- Upper shell of the housing round a drone's motor. It covers the motor's clamp and guides the cooling air.
- Datum: the motor's axis, z = 0 at the joint with the lower shell, −x toward the hull.
- Motor bell: 58 mm across, turning. Its back iron ends at z = 15.5, and fan vanes stand above that to 19.5. They must draw air up through the winding, not from round the bell.
- Propeller hub: 60 mm across, underside at z = 20.
- Arm tube: 25 mm, entering along −x. Its clamp runs from x = −68 to −44 and reaches z = 14.2.
- Lower shell: edge corners at (45, 0), (31, ±32), (−23, ±47.5) and (−116, ±16). It offers 1.95 mm locating holes at (−86, ±18.5) and (37, 0), and 2.5 mm screw holes at (−30, ±24).
- Sun and warm exhaust air; 1,800 a year.

The fan only cools the winding if air can't slip past the bell. A funnel hangs from the deck for that: 60 mm across at z = 13, so 1 mm clear of the bell, and flaring to 65 at the deck. The air leaves through the ring between that opening and the 60 mm hub. On each side the deck's edge comes within 30.5 mm of the axis, so the opening cuts into the side walls there: its rim dips to z = 17.1, still 1.6 mm above the bell's back iron.

ASA stands the sun, and a mould forms shell and funnel in one piece, with walls of 1.5 and 1.2 mm. The deck lies at z = 19.5, half a millimetre under the hub. It falls toward the tube and still clears the clamp by about 0.4 mm.

Three 1.8 mm pegs, chamfered at their tips, locate the lower shell. Two bosses with 1.7 mm pilots take tapping screws from below, so no screw head shows on top. The mouth is bored 25.4 mm: the shell doesn't grip the tube.

CAD program (CadQuery, mm):

```python
"""Pod top."""

import math
import cadquery as cq

TUBE_D = 25
DRAFT = 0.75
PIN_DRAFT = -0.55
PILOT = 1.7
PILOT_BOSS = 4.4
TUBE_PLAY = 0.6
SCALLOP_R = 4
POD_WALL, POD_MOUTH, POD_TOP, POD_OPENING = 1.5, -116, 19.5, 65
POD_BELT = ((45, 0, 0), (31, 32, 0), (-23, 47.5, 0), (POD_MOUTH, 16, 0))
POD_DECK = ((34, 0, POD_TOP), (23, 25.5, POD_TOP), (-6, 33, POD_TOP), (-93, 17, 14.8), (POD_MOUTH, 6.5, 13.9))
POD_SCALLOP = ((-114.5, 0), (-109, 7.5), (POD_MOUTH, 13.2))
POD_SCREWS, POD_PILOT = [(-30, 24), (-30, -24)], 16
POD_PEGS, PEG, PEG_POST = [(-86, 18.5), (-86, -18.5), (37, 0)], (1.8, 3), 3.8
BAFFLE_D, BAFFLE_Z, BAFFLE_T = 60, 13, 1.3  # a funnel round the bell, so that its fan draws air up through the winding
MOUNT_FROM = -68


def on_axis(point):
    return (point[0], 0, point[2])


def band(lower, upper):
    """The facets between two rows of corners."""
    return [(a, b, d, c) for a, b, c, d in zip(lower, lower[1:], upper, upper[1:])]


def faceted(facets, wall=0.0):
    """The solid inside flat or ruled facets, which are given for one half and mirrored in y.
    With a wall it is the room inside them, open where a facet lies at z = 0."""
    mirrored = [[(x, -y, z) for x, y, z in f] for f in facets]
    facets = [list(dict.fromkeys(f)) for f in [*facets, *mirrored]]
    corners = {p: [] for f in facets for p in f}
    middle = sum(map(cq.Vector, corners), cq.Vector()) * (1 / len(corners))
    for f in facets:
        is_open = all(p[2] == 0 for p in f)
        exact = any(len({p[i] for p in f}) == 1 for i in range(3))
        for a, p, b in zip(f[-1:] + f, f, f[1:] + f[:1]):
            corner = cq.Vector(p)
            normal = (cq.Vector(a) - corner).cross(cq.Vector(b) - corner)
            if normal.Length > 1e-6:
                outward = normal.normalized() * math.copysign(1, normal.dot(corner - middle))
                corners[p].append((outward, 0 if is_open else wall, exact))
    moved = {}
    for p, sides in corners.items():
        shift = cq.Vector()
        for _ in range(40 if wall else 0):
            step = sum((n * (depth - shift.dot(n)) for n, depth, _ in sides), cq.Vector())
            shift = shift + step * (1 / len(sides))
            for n, depth, exact in sides:
                if exact:
                    shift = shift + n * (depth - shift.dot(n))
        moved[p] = cq.Vector(p) - shift
    faces = []
    for f in facets:
        c = [moved[p] for p in f]
        twisted = len(c) == 4 and abs((c[1] - c[0]).cross(c[2] - c[0]).normalized().dot(c[3] - c[0])) > 1e-7
        if twisted:
            faces.append(cq.Face.makeRuledSurface(cq.Edge.makeLine(c[0], c[1]), cq.Edge.makeLine(c[3], c[2])))
        else:
            faces.append(cq.Face.makeFromWires(cq.Wire.makePolygon(c, close=True)))
    return cq.Solid.makeSolid(cq.Shell.makeShell(faces)).fix().clean()


def pins(points, d, height, draft):
    """Upright pins of diameter d at z = 0; with the draft they grow upward."""
    pin = cq.Solid.makeCone(d / 2, d / 2 + height * math.tan(math.radians(draft)), height)
    return cq.Workplane().pushPoints(points).eachpoint(lambda loc: pin.moved(loc))


def scallop(corners, grown=0.0):
    """What is hollowed out of the mouth; the corners run from its ridge to its belt."""
    (ridge, _), hollow, (mouth, half) = corners
    beyond = mouth + math.copysign(10, mouth - ridge)
    points = [*corners, (beyond, half), (beyond, -half), (mouth, -half), (hollow[0], -hollow[1])]
    face = cq.Face.makeFromWires(cq.Wire.makePolygon([cq.Vector(x, y, -1) for x, y in points], close=True))
    plan = face.fillet2D(SCALLOP_R, [v for v in face.Vertices() if abs(v.X - hollow[0]) < 0.01]).outerWire()
    if grown:
        plan = plan.offset2D(grown, "intersection")[0]
    height = 22
    top = plan.offset2D(height * math.tan(math.radians(2 * DRAFT)), "intersection")[0]
    return cq.Workplane(obj=cq.Solid.makeLoft([plan, top.translate(cq.Vector(0, 0, height))]))


def pod_body(wall=0.0):
    """The upper half."""
    tip, shoulder, wide, mouth = POD_BELT
    a, b, c, *neck = POD_DECK
    spine = [c, *neck]
    flank = [(wide, neck[0], c), (wide, mouth, neck[0]), (mouth, *neck)]  # a crease crosses it
    body = faceted([*band((tip, shoulder, wide), (a, b, c)), *flank, (a, b, c, on_axis(c)),
                    *band(spine, [on_axis(p) for p in spine]), (on_axis(mouth), mouth, neck[-1], on_axis(neck[-1])),
                    (*POD_BELT, on_axis(mouth))], wall)
    return cq.Workplane(obj=body).cut(scallop(POD_SCALLOP, wall))


def pod_funnel(grown=0.0):
    """The room inside the baffle; it runs on through the deck."""
    flare = (POD_OPENING - BAFFLE_D) / 2 / (POD_TOP - BAFFLE_Z)
    return cq.Workplane(obj=cq.Solid.makeCone(
        BAFFLE_D / 2 + grown, POD_OPENING / 2 + grown + flare, POD_TOP + 1 - BAFFLE_Z, cq.Vector(0, 0, BAFFLE_Z)))


tube_way = (
    cq.Workplane("YZ", origin=(POD_MOUTH - 40, 0, 0))
    .circle(TUBE_D / 2 + TUBE_PLAY / 3)
    .extrude(MOUNT_FROM - POD_MOUTH + 40)
)

pegs = (
    cq.Workplane()
    .pushPoints(POD_PEGS)
    .circle(PEG[0] / 2)
    .extrude(-PEG[1])
    .faces("<Z")
    .chamfer(0.3)
)

result = (
    pod_funnel(BAFFLE_T)
    .union(pins(POD_SCREWS, PILOT_BOSS, POD_TOP, DRAFT))
    .union(pins(POD_PEGS, PEG_POST - 0.8, POD_TOP, DRAFT))
    .intersect(pod_body(POD_WALL / 2))
    .union(pod_body().cut(pod_body(POD_WALL)))
    .union(pegs)
    .cut(tube_way)
    .cut(pod_funnel())
    .cut(pins(POD_SCREWS, PILOT, POD_PILOT, PIN_DRAFT))
)
```
